Near the end of its stroke, an air piston slides over a fixed hollow spigot. From then on the air round the spigot must be trapped to slow the piston. On the way back, supply air from the spigot must pass easily into the chamber.

- Spigot: 14 mm across, with a nose tapering to 11.6 mm over 4 mm.
- Groove inside the piston: 20 mm across and 5 mm wide. It is reached through a 17.5 mm mouth on the chamber side; behind it is a 15 mm hole.
- Trapped air at up to 12 bar on the chamber side.
- Entry at up to 1,000 mm/s, 24 mm of sliding at each stop.
- Filtered air, up to 50 °C.
- 4,000 a year, two for each cylinder.

Sealing one way and opening the other calls for a lip, and the lip points to the chamber. Trapped air presses it onto the spigot; supply air from behind lifts it.

The lip is moulded 0.25 mm a side smaller than the spigot, and the tapered nose opens it gently. Behind the lip the bore widens to 15.2 mm at the heel, so only the lip rubs.

An outer wall, 0.2 mm a side larger than the groove, holds and seals the ring. It is 4.8 mm long in the 5 mm groove. The ring must be squeezed from 20.4 mm through a 17.5 mm mouth, which nitrile rubber allows without splitting the piston. It is compression moulded, parted at the lip's end face.

The model, in CadQuery:

```python
"""Cushion seal. Its lip points to the chamber: cushion pressure shuts it on the spigot, and supply air lifts it."""

import cadquery as cq

SPIGOT_D = 14
CUSHION_GROOVE_D = 20
CUSHION_LIP = 4

outer, rod = CUSHION_GROOVE_D / 2 + 0.2, SPIGOT_D / 2

# A half section of (radius, z), revolved about z.
seal = (
    cq.Workplane("XZ")
    .polyline([(rod + 0.6, 0), (outer, 0), (outer, 4.8), (outer - 1.2, 4.8), (outer - 1.3, 2), (rod + 1.3, 2), (rod + 0.65, CUSHION_LIP),
               (rod - 0.25, CUSHION_LIP)])
    .close()
    .revolve(360, (0, 0, 0), (0, 1, 0))
)

result = seal
```
